We need the two upright plates that join a drone helicopter's rotor drive, tail boom and nose. They are interchangeable: 200 a year. Inner faces stand 30 mm from the centre plane. Points are (y,z), y aft of the mast, z up from the feet.

M3 joints: lower plate y -85, -45, 60, 104 at z 400; motor plate y -170, -80, 66, 85 at z 504; blocks (-275,400) (-354,421.9) (-246.2,494.5); nose plate (-392,390); boom clamps y 136 and 212, each at z 402 and 412. M4 posts: (-334,390) (147,490).

The deck's top is z 395, back from y -290. The motor plate spreads over the frames from z 500 between y ±59, and a screw head under it reaches down to z 498.4 at y -48. The motor overhangs the frames from z 509 around y -127. A gear case passes through at y ±50, z 406 to 431; a belt at y -100 to -39, z 462 to 488; leads at y -16 to 63, z 458 to 469, and at y -227 to -120, z 414 to 451. A standard servo sits upright with its shaft at (103,441). The front clamp's pinch screw is at (136,474.5).

A hard landing lifts each frame with 2.0 kN at the rear clamp and presses 1.9 kN at the front one.

Landing loads decide the material. Two M3 screws share 2.0 kN at the rear clamp, so each bears on 3 x 3 mm with about 110 MPa. The window corners are estimated at up to 222 MPa, still to be tested. These loads lie in the sheet's plane, so tensile strength counts: about 60 to 100 for phenolic laminate, and for G10 about 275 along the sheet and 240 across it. So I rout the frame from 3 mm G10 sheet, though across the sheet that leaves only 8% at the corners.

The outline is one flat piece from nose to boom. It rests on the deck, drops to z 382 ahead of it to reach the nose plate, and dips to z 498 under the wide part of the motor plate.

The gear case gets a window of 108 x 29.5 mm and the belt one of 75 x 32 mm. Two more pass the leads, and a fifth lightens the nose. The windows' corners have a 2.5 mm radius.

The servo's opening is 40.9 x 20.5 mm with four M3 holes. Both frames have it, so left and right are the same piece. An 8 mm hole lets a key reach the front clamp's screw.

CAD program (FreeCAD, mm):

```python
"""Upper frame. y and z are the brief's; x = 0 is the left frame's inner face, 30 mm from the centre plane."""

import math
import FreeCAD as App
import Part
from FreeCAD import Vector

CLEAR = {2: 2.4, 2.5: 2.9, 3: 3.4, 4: 4.5, 5: 5.5}
X = Vector(1, 0, 0)
PANEL_T = 2
DECK_Z = 392
PLATE_T = 3
BAR = 10
DECK_TOP = DECK_Z + PLATE_T
ESC_AT = (-304, 464)
ESC_SLOPE = 34
ESC_BLOCKS = (-65, 65)
MOTOR_PLATE_Z = 500
MOTOR_PLATE_T = 8
BEARING_PLATE_T = 10
FRAME = [(222, DECK_TOP), (-294, DECK_TOP), (-294, 382), (-422, 382), (-422, 398), (-372, 420), (-250, 504), (-238, 508.5), (-60, 508.5), (-60, 498), (60, 498), (60, 510), (150, 510), (222, 460)]
FRAME_WINDOWS = [[(-54, 405.5), (54, 405.5), (54, 435), (-54, 435)], [(-112, 459), (-37, 459), (-37, 491), (-112, 491)], [(-20, 452), (70, 452), (70, 484), (-20, 484)],
                 [(-250, 410), (-110, 410), (-110, 447), (-150, 447), (-165, 484), (-215, 484)], [(-330, 408), (-272, 408), (-245, 470), (-330, 415)]]
BEARING_PLATE_SIDE_Y = (-85, -45, 60, 104)
MOTOR_PLATE_SIDE_Y = (-170, -80, 66, 85)
DECK_BLOCK = (-275, DECK_TOP + BAR / 2)
NOSE_SCREW_Y = -392
SERVO = (40.4, 20, 36.7)
SERVO_HOLES = (49.5, 10)
SERVO_AXIS = 10.1
BOOM_Z = 440
BOOM_D = 55
CLAMPS_Y = (136, 212)
CLAMP_SCREWS_Z = (402, 412)
CLAMP_EAR = (16, BOOM_D / 2 + 7)
TAIL_SERVO_AT = (103, 441)
CANOPY_POSTS = [(-334, 390), (147, 490)]


def holes(points, d, depth):
    return [Part.makeCylinder(d / 2, depth, Vector(0, y, z), X) for y, z in points]


def outline(points, r):
    """A polygon with rounded corners."""
    corners = [Vector(0, y, z) for y, z in points]
    arcs = []
    for i, corner in enumerate(corners):
        back = (corners[i - 1] - corner).normalize()
        ahead = (corners[(i + 1) % len(corners)] - corner).normalize()
        half = back.getAngle(ahead) / 2
        middle = (back + ahead).normalize()
        length = r / math.tan(half)
        arcs.append((corner + back * length, corner + middle * (r / math.sin(half) - r), corner + ahead * length))
    edges = []
    for i, arc in enumerate(arcs):
        edges.append(Part.Arc(*arc).toShape())
        edges.append(Part.LineSegment(arc[2], arcs[(i + 1) % len(arcs)][0]).toShape())
    return Part.Face(Part.Wire(edges))


def about(size):
    return (-size / 2, size / 2)


def side_plate(points, screws, r, windows, t):
    plate = outline(points, r).extrude(X * t)
    cuts = [outline(window, 2.5).extrude(X * t) for window in windows]
    return plate.cut(cuts + holes(screws, CLEAR[3], t))


ESC_PLACE = App.Placement(Vector(0, *ESC_AT), App.Rotation(X, ESC_SLOPE))
ESC_BLOCK_PLACES = [ESC_PLACE.multVec(Vector(0, y, -PANEL_T - BAR / 2)) for y in ESC_BLOCKS]
BLOCK_PLACES = [Vector(0, *DECK_BLOCK), *ESC_BLOCK_PLACES]
FRAME_SCREWS = [*[(y, DECK_TOP + BEARING_PLATE_T / 2) for y in BEARING_PLATE_SIDE_Y], *[(y, MOTOR_PLATE_Z + MOTOR_PLATE_T / 2) for y in MOTOR_PLATE_SIDE_Y],
                *[(p.y, p.z) for p in BLOCK_PLACES], (NOSE_SCREW_Y, CANOPY_POSTS[0][1]), *[(y, z) for y in CLAMPS_Y for z in CLAMP_SCREWS_Z]]
SERVO_MID = SERVO[0] / 2 - SERVO_AXIS
EAR_HOLES = [(SERVO_MID + x, y) for x in about(SERVO_HOLES[0]) for y in about(SERVO_HOLES[1])]
SERVO_WINDOW = (SERVO[0] + 0.5, SERVO[1] + 0.5, 2.1)


def make_upper_frame():
    servo = [(TAIL_SERVO_AT[0] + y, TAIL_SERVO_AT[1] + x) for x, y in EAR_HOLES]
    frame = side_plate(FRAME, FRAME_SCREWS + servo, 2.5, FRAME_WINDOWS, PLATE_T)
    cuts = holes(CANOPY_POSTS, CLEAR[4], PLATE_T)
    length, width, r = SERVO_WINDOW
    y0, y1 = [TAIL_SERVO_AT[0] + y for y in about(width)]
    z0, z1 = [TAIL_SERVO_AT[1] + SERVO_MID + z for z in about(length)]
    cuts.append(outline([(y0, z0), (y1, z0), (y1, z1), (y0, z1)], r).extrude(X * PLATE_T))
    cuts += holes([(CLAMPS_Y[0], BOOM_Z + CLAMP_EAR[1])], 8, PLATE_T)  # way to the clamp's screw
    return frame.cut(cuts)


result = make_upper_frame()
Part.show(result)
```
